You have the insulator of a raised HDMI socket. Datum: middle of the mouth, y inward, z toward the board (face at z 7.4).

It holds 19 contacts at 0.5 pitch in two rows: blades at z ±0.43, legs at y 9.3, feet on the board. The plug needs a tongue 10.6 x 1.0 from y 1.6 and a stop at y 6.3, pushed with 44.1 N.

A metal shell encloses it, 14.00 x 4.55 inside, with board-side corners through (x, z) 7.0, 0.91; 6.10, 1.33; 5.05, 2.28. Its floor ends at y 6.7; a cover closes y 11.0. Roof fingers at x ±4.0 bow in 0.29 at y 3.9, falling to 0.14 at y 6.3. A roof tab at x 0, 1.0 wide, bends in 25°, tip at y 7.8, z -1.82.

A band at z 3.05, y 4.2 to 6.4, needs propping near x ±6.5, 53 N each. Locating holes: x ±4.8, y 7.3. Oven 260 °C, V-0; 2,000,000 yearly.

Soldering heat and the V-0 rating point to PPS-GF40, moulded round the contacts so that none is inserted singly.

A spigot seats on the shell's floor and slanted corners, which centres the tongue, and its front face stops the plug. Above it, 0.25 of room clears the roof fingers. Two ribs crush 0.04 against the roof to press the spigot down. The block behind meets the floor's edge at y 6.7, and a recess with a 25° front takes the tab squarely.

Two walls, 0.8 thick, run forward under the band and stand on the board at their noses. Two pads at the rear complete the footing. Tapered pegs reach 2.7 past the board's face.

The mould asks for 0.5° of draft, pockets down to both rows and two windows in the back, where steel holds the blades and legs. The gate sits in a groove 0.4 deep, so its stub has 0.5 to the shell.

The part in CadQuery (millimetres):

```python
"""Body."""

from math import cos, radians, sin, tan
import cadquery as cq

mouth_w, mouth_h, mouth_depth = 14.0, 4.55, 6.3
pitch, contacts = 0.5, 19
tongue_w, tongue_t, tongue_y, tongue_key = 10.6, 1.0, 1.6, 0.45
nose_w, nose_t, nose_l, nose_key = 9.9, 0.7, 0.6, 0.3
notch_w, notch_depth = 0.3, 0.2
board_z = 7.4  # the face of the circuit board
notch_r = 0.25
seat = 0.02
fit = 0.1
bite = 0.04  # of ribs and wedge
shell_t, shell_r = 0.45, 0.5
floor_y, shell_l = 6.7, 10.4  # where the floor and the sides end
shoulder_z, ledge_l, ledge_angle, slant_angle = 1.05, 1.1, 25, 42
root_l = 0.45
wedge_root = 9.7
wedge_tip = 7.65
wedge_angle = 25
shield_t = 0.3
draft, block_z = 0.5, 7.0
wall_t, wall_y, wall_lead, wall_nose_t, wall_nose_l = 0.8, 4.3, 0.55, 0.45, 0.8
peg_x, peg_y, peg_z, peg_d, peg_tip_d, peg_taper_l, peg_tip_r = 4.8, 7.3, 10.1, 1.05, 0.65, 1.1, 0.2
pad_x, pad_y, pad_size = 6.1, 10.4, 0.7
roof_gap, spigot_lead = 0.25, 0.15  # room for the roof fingers, and the chamfer that finds the floor
land_x, rib_x, rib_w, rib_y = 1.45, 6.4, 0.7, (6.35, 10.2)
pocket_w, pocket_y = 11.2, 8.1  # where the mould's steel lies against the contacts
ridge_w, clamp_z = 10.0, [(1.3, 2.3), (3.5, 4.5)]  # windows through which it clamps their legs
recess_w, recess_l, recess_depth = 1.8, 1.2, 0.6  # for the wedge
gate_y, groove_w, groove_depth = 8.0, 1.4, 0.4  # the gate lies in a groove, so that its stub clears the shell
contact_t, contact_r = 0.2, 0.2
blade_w, tail_w, blade_proud = 0.45, 0.25, 0.03
ramp_y, ramp_angle = 2.05, 35  # the tip dives to the middle of the nose
blade_y, blade_taper = (2.9, 8.3), 0.2
leg_y, foot_y = 9.3, 12.4
knee_z, knee = 4.9, 0.75  # the leg steps back into the plastic, which locks the foot
side_x, floor_z = (mouth_w + shell_t) / 2, (mouth_h + shell_t) / 2
ledge_x, ledge_z = side_x - ledge_l * cos(radians(ledge_angle)), shoulder_z + ledge_l * sin(radians(ledge_angle))
floor_x = ledge_x - (floor_z - ledge_z) / tan(radians(slant_angle))
shell_path = [(side_x, -floor_z), (side_x, shoulder_z), (ledge_x, ledge_z), (floor_x, floor_z)]


def tab_path(root, tip, wall, angle):
    """A straight tab as (y, z), bent toward +z by this angle."""
    length = root - root_l - tip
    return [(root, wall), (root - root_l, wall), (root - root_l - length * cos(radians(angle)), wall + length * sin(radians(angle)))]


wedge_path = tab_path(wedge_root, wedge_tip, -floor_z, wedge_angle)
block_y = shell_l + shell_r
shield_z = floor_z + (shell_t + shield_t) / 2 + seat
wall_z = shield_z + shield_t / 2  # the body's walls stand under the band


def contact_path(side):
    """Tip, ramp, blade, leg, knee and foot as (y, z); side is -1 for the roof's row and 1 for the floor's."""
    blade_z, foot_z = side * ((tongue_t - contact_t) / 2 + blade_proud), board_z - contact_t / 2
    return [(tongue_y, 0), (ramp_y, 0), (ramp_y + abs(blade_z) / tan(radians(ramp_angle)), blade_z),
            (leg_y, blade_z), (leg_y, knee_z), (leg_y + knee, knee_z + knee), (leg_y + knee, foot_z), (foot_y, foot_z)]


contact_places = [cq.Location((n - (contacts - 1) / 2) * pitch, 0, 0) for n in range(contacts)]  # contacts 1 to 19
blade = [(tail_w / 2, blade_y[0]), (blade_w / 2, blade_y[0] + blade_taper), (blade_w / 2, blade_y[1] - blade_taper), (tail_w / 2, blade_y[1])]


def box(u0, u1, v0, v1, r=0):
    sketch = cq.Sketch().push([((u0 + u1) / 2, (v0 + v1) / 2)]).rect(u1 - u0, v1 - v0).reset()
    return sketch.vertices().fillet(r).reset() if r else sketch


def mirrored(corners):
    return [(-u, v) for u, v in reversed(corners)]


def strip(path, t, r):
    """The section of a strip of thickness t, bent along a centre line at this inside radius."""
    section = cq.Workplane("YZ").moveTo(*path[0])
    for line in (path, path[::-1]):  # up one face and back along the other
        points = [cq.Vector(*p) for p in line]
        ways = [(b - a).normalized() for a, b in zip(points, points[1:])]
        sides = [cq.Vector(-way.y, way.x) * (t / 2) for way in ways]
        start, end = points[0] + sides[0], points[-1] + sides[-1]
        section = section.lineTo(start.x, start.y)
        for i, corner in enumerate(points[1:-1]):
            reach = (r + t / 2) * tan(ways[i].getAngle(ways[i + 1]) / 2)
            a = corner - ways[i] * reach + sides[i]
            b = corner + ways[i + 1] * reach + sides[i + 1]
            section = section.lineTo(a.x, a.y).tangentArcPoint((b.x, b.y), relative=False)
        section = section.lineTo(end.x, end.y)
    return section.close()


def at_y(y):
    """A workplane in (x, z); a positive amount extrudes toward the mouth."""
    return cq.Workplane("XZ", origin=(0, y, 0))


def at_z(z):
    return cq.Workplane("XY", origin=(0, 0, z))


def tongue_section(y, w, t, key):
    return at_y(y).polyline([(-w / 2, -t / 2), (w / 2, -t / 2), (w / 2, t / 2 - key), (w / 2 - key, t / 2), (key - w / 2, t / 2), (-w / 2, t / 2 - key)]).close()


def both_ways(plan, up, down, taper=draft):
    """A plan extruded up and down from the tongue's middle, drafted both ways."""
    upper = at_z(0).placeSketch(plan).extrude(up, taper=taper)
    return upper.union(at_z(0).placeSketch(plan).extrude(down, taper=taper))


def make_contact(side):
    half = [(tail_w / 2, 0), *blade, (tail_w / 2, foot_y)]  # narrow at the tip and the tail
    plan = at_z(0).polyline(half + mirrored(half)).close().extrude(board_z, both=True)
    return strip(contact_path(side), contact_t, contact_r).extrude(blade_w / 2, both=True).intersect(plan)


def make_long_contact():
    return make_contact(-1)


def make_short_contact():
    return make_contact(1)


def contact_rows():
    long, short = make_long_contact().val(), make_short_contact().val()
    return [(short if n % 2 else long).moved(place) for n, place in enumerate(contact_places)]


def make_moulding():
    """The body as the mould shapes it, with the contacts' room still filled."""
    half_w, roof_z, slope = mouth_w / 2 - fit, roof_gap - mouth_h / 2, tan(radians(draft))

    # the block, drafted both ways from the tongue's middle
    body = both_ways(box(-half_w, half_w, floor_y, block_y), block_z, roof_z)
    body = body.faces("<Z").edges(">Y").chamfer(shell_r)

    # the spigot: it seats on the shell's floor and slants, centres the tongue and stops the plug
    corners = cq.Wire.makePolygon([cq.Vector(*p) for p in shell_path + mirrored(shell_path)], close=True)
    rounded = corners.fillet2D(shell_r + shell_t / 2, corners.Vertices())
    key = cq.Sketch().face(rounded.offset2D(-shell_t / 2)[0])
    spigot = (
        at_y(mouth_depth + spigot_lead).placeSketch(key).extrude(spigot_lead, taper=30)
        .union(at_y(mouth_depth + spigot_lead).placeSketch(key).extrude(mouth_depth - peg_y))
        .intersect(both_ways(box(-half_w, half_w, mouth_depth, block_y), mouth_h, roof_z))
    )
    body = body.union(spigot)

    # the tongue and its tapered nose
    nose = tongue_section(tongue_y, nose_w, nose_t, nose_key)
    tongue = tongue_section(tongue_y + nose_l, tongue_w, tongue_t, tongue_key)
    body = body.union(cq.Workplane(obj=cq.Solid.makeLoft([nose.val(), tongue.val()])))
    body = body.union(tongue.extrude(tongue_y - mouth_depth))
    # notches where the mould holds the tips down
    body = body.cut(
        cq.Workplane("XY", origin=(0, tongue_y, contact_t / 2))
        .rarray(pitch, 1, contacts, 1).rect(notch_w, 2 * notch_depth).extrude(tongue_t)
    )

    # the wall that carries the mouth by the shield's band; its nose stands on the board
    x = half_w - wall_z * slope
    side = (
        at_z(wall_z)
        .polyline([(x - wall_t, peg_y), (x - wall_t, wall_y), (x - wall_t + wall_nose_t, wall_y), (x, wall_y + wall_nose_l), (x, peg_y)])
        .close().extrude(board_z - wall_z, taper=draft)
        .cut(cq.Workplane("YZ").placeSketch(box(wall_y + wall_nose_l, block_y, block_z, peg_z)).extrude(half_w))
        .cut(cq.Workplane("YZ").polyline([(wall_y, wall_z), (wall_y + wall_lead, wall_z), (wall_y, wall_z + wall_lead)]).close().extrude(half_w))
    )
    # rear stand-off
    side = side.union(
        cq.Workplane("XY", origin=(pad_x, pad_y, block_z))
        .box(pad_size, pad_size, board_z - block_z, centered=(True, True, False))
    )
    # locating peg
    shank_l = peg_z - peg_taper_l - block_z
    peg = (
        cq.Workplane("XZ", origin=(peg_x, peg_y, block_z))
        .polyline([(0, 0), (peg_d / 2, 0), (peg_d / 2 - shank_l * slope, shank_l), (peg_tip_d / 2, shank_l + peg_taper_l), (0, shank_l + peg_taper_l)])
        .close().revolve(360, (0, 0, 0), (0, 1, 0))
        .faces(">Z").edges().fillet(peg_tip_r)
    )
    side = side.union(peg)
    for x, crush in ((rib_x, bite), (land_x, 0)):  # a rib presses the spigot into its seat; a land backs the roof beside the wedge
        side = side.union(at_z(roof_z).placeSketch(box(x - rib_w / 2, x + rib_w / 2, *rib_y)).extrude(-roof_gap - crush, taper=45))
    body = body.union(side).union(side.mirror("YZ"))

    # the ridge that backs the feet
    body = body.union(
        at_z(block_z).placeSketch(box(-ridge_w / 2, ridge_w / 2, leg_y, block_y - block_z * slope))
        .extrude(board_z - contact_t - block_z)
    )
    for z, to, y in ((block_z, tongue_t / 2, leg_y), (-mouth_h / 2, -tongue_t / 2, leg_y - contact_r)):  # pockets down to both rows
        body = body.cut(at_z(z).placeSketch(box(-pocket_w / 2, pocket_w / 2, pocket_y, y, notch_r)).extrude(to - z, taper=draft))
    # windows from the back onto the legs
    for z in clamp_z:
        body = body.cut(
            at_y(block_y).placeSketch(box(-ridge_w / 2, ridge_w / 2, *z, notch_r))
            .extrude(block_y - leg_y + contact_t, taper=draft)
        )
    # the recess whose sloped front the wedge bears on
    y, z = wedge_path[-1]
    y += bite / cos(radians(wedge_angle)) + (roof_z - z) * tan(radians(wedge_angle))
    body = body.cut(
        at_z(roof_z).placeSketch(box(-recess_w / 2, recess_w / 2, y, y + recess_l))
        .extrude(recess_depth, taper=wedge_angle)
    )
    # the gate's groove in one side, drafted like the block
    groove = box(half_w - groove_depth, half_w + groove_depth, gate_y - groove_w / 2, gate_y + groove_w / 2, notch_r)
    return body.cut(both_ways(groove, board_z, -mouth_h, taper=-draft))


body = make_moulding()
for contact in contact_rows():
    body = body.cut(cq.Workplane(obj=contact))

result = body
```
